The robot's head needs a black crest on top. It is trim, but it also bridges the joint between the face and back shells, and children will pick at it. No screws should show.

The datum is the head's centre; z is up, y is back. The head's rounded outside is given as a surface: it peaks at z = 21.3, is 58 wide, and runs from 22.8 in front to 20.3 behind. The seam is at y = 0. Each shell offers one round vertical hole, 3.0 mm across, at x = 0, y = −9 and y = +9, which opens into the hollow head at z = 18.1.

A separate blue block, 7.8 wide and running from y = −8.6 to 10, is pressed on top of the crest at z = 24.6. It has three six-sided pegs, 3.19 over corners and 2.7 long, at y = −5, 0 and 5. It hides what lies under it. A well in its underside, 2.4 across and 0.5 deep at x = 0, y = 8.5, leaves room for a gate's stub.

The crest must survive drops from a table. Annual need: 100,000.

To be hard to pick off, the crest should lie close to the head with no edge to get a nail under. So its underside is the head's own surface with 0.05 of clearance, and the plate is about 2.15 thick at the top of the head, growing to about 2.4 at its front and rear edges. It is 31 wide and reaches from 18.3 ahead of the seam to 14.5 behind it. I mould it in ABS for toughness in drops.

Two six-sided pegs, 3.3 long below the head's peak, go into the shells' holes, one in each. Their corners measure 3.19 and crush in the 3.0 holes, which holds the crest without glue or screws and pins it across the seam.

A ridge along the middle rises to a flat at z = 24.6 for the blue block. The plate alone is too thin for the block's 2.7 mm pegs; through the ridge, the three 3.0 holes are a little over 3 mm long. The ridge's sides slope inward towards the top. So does its rear end, by 1 mm between z = 18, where its outline is drawn, and the flat. I therefore draw it from y = 11, so that the flat ends at y = 10.0, level with the block. Drawn from y = 10, the flat would stop at y = 9.0 and leave a ledge under the block, 1 mm deep and 1.7 mm high, to get a nail under. The gate goes on the flat near its rear, at y = 8.5, where the block covers it and the block's well takes its stub.

The model, in FreeCAD:

```python
"""Crest."""

import math
import FreeCAD as App
import Part
from FreeCAD import Vector

DRAFT = math.tan(math.radians(1))
CRUSH = 0.19
PEG = 3.0
HEAD_X, HEAD_Z, FACE_DEPTH, SKULL_DEPTH, HEAD_FULLNESS, HEAD_CROWN = 29, 21.3, 22.8, 21, 3, 3.3
PEG_DEPTH = 3.3  # of the crest's pegs, below the head's peak
CREST = [(-11.7, -18.3, 1.5), (11.7, -18.3, 1.5), (12.3, -10, 3), (15.5, -4, 3), (15.5, 9, 3), (11, 14.5, 2), (-11, 14.5, 2), (-15.5, 9, 3), (-15.5, -4, 3), (-12.3, -10, 3)]
CREST_THICK, CREST_TOP, CREST_PEG_Y, BLOCK_PEGS = 2.2, 24.6, 9, [(0, -5), (0, 0), (0, 5)]


def polygon(points):
    return Part.makePolygon(points + points[:1])


def rect(u0, u1, v0, v1, z):
    return polygon([Vector(u0, v0, z), Vector(u1, v0, z), Vector(u1, v1, z), Vector(u0, v1, z)])


def outline(corners, z):
    """A closed line through corners (u, v, radius)."""
    points = [Vector(u, v, z) for u, v, radius in corners]
    ways = [(b - a).normalize() for a, b in zip(points, points[1:] + points[:1])]
    ends = []
    for k, corner in enumerate(corners):
        before, after = ways[k - 1], ways[k]
        point, radius = points[k], corner[2]
        half = before.getAngle(after) / 2
        run = radius * math.tan(half)
        middle = point + (after - before).normalize() * (radius * (1 / math.cos(half) - 1))
        ends.append([point - before * run, middle, point + after * run])
    edges = []
    for here, there in zip(ends, ends[1:] + ends[:1]):
        edges.append(Part.Arc(*here).toShape())
        edges.append(Part.LineSegment(here[-1], there[0]).toShape())
    return Part.Wire(edges)


def oval(half_u, half_v, fullness, y):
    """A closed curve between an ellipse (fullness 2) and a rectangle."""
    points = []
    for k in range(32):
        c, s = math.cos(k * math.pi / 16), math.sin(k * math.pi / 16)
        r = (abs(c) ** fullness + abs(s) ** fullness) ** (-1 / fullness)
        points.append(Vector(half_u * r * c, y, half_v * r * s))
    curve = Part.BSplineCurve()
    curve.interpolate(Points=points, PeriodicFlag=True, Parameters=[float(k) for k in range(33)])
    return Part.Wire([curve.toShape()])


def bore(at, mouth, floor, d):
    """A hole for a pin or peg, d across behind its lead-in."""
    lead = 0.3
    hole = Part.makeCylinder(d / 2, mouth - lead - floor, Vector(*at, floor))
    return hole.fuse(Part.makeCone(d / 2, d / 2 + 0.3, lead + 0.01, Vector(*at, mouth - lead)))


def crush_peg(at, root, tip, hole):
    """A six-sided peg whose corners are crushed in its round hole."""
    sections = []
    for z, inset in ((root, 0), (tip + 0.4, 0), (tip, 0.3)):
        r = (hole + CRUSH) / 2 - inset / math.cos(math.radians(30))
        angles = [math.radians(60 * k) for k in range(6)]
        sections.append(polygon([Vector(at[0] + r * math.cos(a), at[1] + r * math.sin(a), z) for a in angles]))
    return Part.makeLoft(sections, True, True)


def pod_rows(half_u, half_v, depth, crown, grow, top):
    """Rows (level, half width, half height) of a body that closes over depth, with draft,
    to a flat of top x its size. crown: how square its profile is."""
    rows, last = [], math.atan2((1 - top**crown) ** (1 / crown), top)
    for k in range(11):
        c, s = math.cos(last * k / 10), math.sin(last * k / 10)
        r = (c**crown + s**crown) ** (-1 / crown)
        w = (depth + grow) * r * s
        rows.append((w, *((half + grow - DRAFT * w) * r * c for half in (half_u, half_v))))
    return rows


def head_body(grow):
    """Both shells of the head as one body, on which the crest lies."""
    back, front = (pod_rows(HEAD_X, HEAD_Z, depth, HEAD_CROWN, grow, top) for depth, top in ((SKULL_DEPTH, 0.5), (FACE_DEPTH, 0.25)))
    sections = [oval(u, v, HEAD_FULLNESS, -way * w) for way, rows in ((-1, back[:0:-1]), (1, front)) for w, u, v in rows]
    return Part.makeLoft(sections, True, False, False, 8)


# the ridge's rear slopes in by 1 mm, so that its flat ends level with the blue block, at y = 10
ridge = [(-15.5, 18), (11, 18), (11, CREST_TOP), (-10.5, CREST_TOP), (-11, 23.7), (-13, 23.5), (-13.4, 22.8), (-15.3, 22.5)]
ridge_slab = Part.Face(polygon([Vector(-8, y, z) for y, z in ridge])).extrude(Vector(16, 0, 0))
inset = 0.15 * (CREST_TOP + 1 - 18)
ridge_sides = Part.makeLoft([
    rect(-7.4, 7.4, -20, 11, 18),
    rect(-7.4 + inset, 7.4 - inset, -20 + inset, 11 - inset, CREST_TOP + 1),
], True, True)

crest = head_body(CREST_THICK).common(Part.Face(outline(CREST, 12)).extrude(Vector(0, 0, 18)))
crest = crest.fuse(ridge_slab.common(ridge_sides)).removeSplitter()
crest = crest.cut(head_body(0.05))
crest = crest.fuse([crush_peg((0, way * CREST_PEG_Y), HEAD_Z + 0.5, HEAD_Z - PEG_DEPTH, PEG) for way in (1, -1)]).removeSplitter()
crest = crest.cut([bore(at, CREST_TOP, HEAD_Z - 2, PEG) for at in BLOCK_PEGS])

result = crest
Part.show(result)
```
